Holds a drone's rotor motor on the end of its arm.

- Datum: the rotor's axis where it crosses the arm tube's axis; x outward along the arm, z up.
- Arm: an aluminium tube, 42 mm outside, ending at x = 40. It has a level 5.5 mm cross hole at x = -50.
- Motor: flat base at z = 36, M6 threads at x ±22, y ±34.
- Inboard neighbour: a controller that ends at x = -80.
- End guard: a flat rim at x = 42, M4 screws at y ±21.5, z 22 and -46.
- Spray bracket, on the rear arms only: flat top at z = -54, M4 screws at x -43 and 13, y ±9.5.
- Load: 455 N upward and 28 N·m about the rotor's axis, with vibration.
- Must come off the tube for repair.
- Wet, with fertiliser; 12,000 a year, the same on all arms.

All the faces can be reached by one section drawn along the arm, so the mount is a 6061-T6 extrusion, sawn to 120 mm, drilled, slit and anodised. It stops 2 mm short of the controller.

The section is a box 52 mm wide and 90 mm high, with 2 mm walls round a ring for the tube. The motor's screws are 68 mm apart across, so the top widens to an 82 mm table, 4 mm thick. Two screws a side pull 228 N about 8 mm outside the box, or roughly 6 MPa over the table's length.

A 2 mm slit runs from the bore down through the floor. Both halves can then close on the tube when two M5 screws draw the lugs together; left whole, the floor would hold them apart. The drivers pass 10 mm holes in one wall. An M5 bolt through mount and tube fixes the position should the clamp slacken.

Ports in the section take the guard's screws, and the 4 mm floor takes the bracket's threads.

The part in FreeCAD (millimetres):

```python
"""Motor mount."""

import math
import FreeCAD as App
import Part
from FreeCAD import Vector

X, Y, Z = Vector(1, 0, 0), Vector(0, 1, 0), Vector(0, 0, 1)
BOTH = (-1, 1)
PITCH = {2.5: 0.45, 3: 0.5, 4: 0.7, 5: 0.8, 6: 1, 8: 1.25, 12: 1, 16: 1.5}  # ISO 261; M12 and M16 are fine
CLEAR = {2.5: 2.9, 3: 3.4, 4: 4.5, 5: 5.5, 6: 6.6, 8: 9}  # ISO 273 medium


def corners(a, b, centre=(0, 0)):
    return [(centre[0] + i * a, centre[1] + j * b) for i in BOTH for j in BOTH]


TUBE_D = 42
MOUNT_FROM, MOUNT_TO, MOUNT_W, MOUNT_TOP, MOUNT_BOTTOM = -78, 42, 52, 36, -54
TABLE_W, TABLE_T, MOUNT_WALL, MOUNT_FLOOR = 82, 4, 2, 4
RING_D, CLAMP_BORE, SLIT, LUG_W, LUG_BOTTOM, CLAMP_Z = 47, TUBE_D + 0.1, 2, 14, -36, -29.5  # the slit clamp round the tube
CLAMP_SCREWS, LOCATING_X, ACCESS_D = (-58, 22), -50, 10
MOTOR_HOLES = corners(22, 34)
GUARD_PORTS = [(s * 21.5, z) for s in BOTH for z in (22, -46)]
STALK_X = -15
FORK_HOLES = corners(28, 9.5)
# at, along, d, depth, kind: drill, ream or tap
MOUNT_BORES = [
    *[(Vector(x, y, MOUNT_TOP), -Z, CLEAR[6], TABLE_T, "drill") for x, y in MOTOR_HOLES],
    (Vector(LOCATING_X, MOUNT_W / 2, 0), -Y, CLEAR[5], MOUNT_W, "drill"),
    *[(Vector(x, MOUNT_W / 2, CLAMP_Z), -Y, ACCESS_D, MOUNT_WALL, "drill") for x in CLAMP_SCREWS],
    *[(Vector(x, LUG_W / 2, CLAMP_Z), -Y, CLEAR[5], (LUG_W - SLIT) / 2, "drill") for x in CLAMP_SCREWS],
    *[(Vector(x, -SLIT / 2, CLAMP_Z), -Y, 5, (LUG_W - SLIT) / 2, "tap") for x in CLAMP_SCREWS],
    *[(Vector(MOUNT_TO, y, z), -X, 4, 10, "tap") for y, z in GUARD_PORTS],
    *[(Vector(STALK_X + x, y, MOUNT_BOTTOM), Z, 4, MOUNT_FLOOR, "tap") for x, y in FORK_HOLES]]


def drill(piece, bores):
    """Cuts a table of holes from the piece."""
    return piece.cut([Part.makeCylinder(d / 2, depth, at, along) for at, along, d, depth, kind in bores])


def bar(width, height, y, z, radius=0):
    """A bar as long as the mount, centred on (y, z), with its long edges rounded."""
    box = Part.makeBox(MOUNT_TO - MOUNT_FROM, width, height, Vector(MOUNT_FROM, y - width / 2, z - height / 2))
    if radius:
        box = box.makeFillet(radius, [e for e in box.Edges if abs(e.Vertexes[0].X - e.Vertexes[1].X) > 1])
    return box


def rod(radius, y, z):
    """A round bar as long as the mount, centred on (y, z)."""
    return Part.makeCylinder(radius, MOUNT_TO - MOUNT_FROM, Vector(MOUNT_FROM, y, z), X)


def mount_body():
    height, middle = MOUNT_TO_BOTTOM, (MOUNT_TOP + MOUNT_BOTTOM) / 2
    cells = bar(MOUNT_W - 2 * MOUNT_WALL, height - TABLE_T - MOUNT_FLOOR, 0, middle + (MOUNT_FLOOR - TABLE_T) / 2)
    cells = cells.cut([
        rod(RING_D / 2, 0, 0),
        bar(MOUNT_W, 22, 0, 0),
        bar(SLIT + 2 * MOUNT_WALL, height, 0, MOUNT_BOTTOM),
        bar(LUG_W, -LUG_BOTTOM, 0, LUG_BOTTOM / 2, 1.5),
        *[bar(9.5, 17.5, y + math.copysign(1, y), z + math.copysign(5, z), 3.5) for y, z in GUARD_PORTS]])
    body = bar(MOUNT_W, height, 0, middle, 4)
    body = body.fuse(bar(TABLE_W, TABLE_T, 0, MOUNT_TOP - TABLE_T / 2, 1)).removeSplitter()
    body = body.cut(cells)
    body = body.cut([rod(CLAMP_BORE / 2, 0, 0), *[rod((4 - PITCH[4]) / 2, y, z) for y, z in GUARD_PORTS]])
    return body.removeSplitter()


MOUNT_TO_BOTTOM = MOUNT_TOP - MOUNT_BOTTOM

mount = mount_body()
mount = mount.cut(bar(SLIT, -MOUNT_BOTTOM, 0, MOUNT_BOTTOM / 2))
mount = drill(mount, MOUNT_BORES)

result = mount.removeSplitter()
Part.show(result)
```
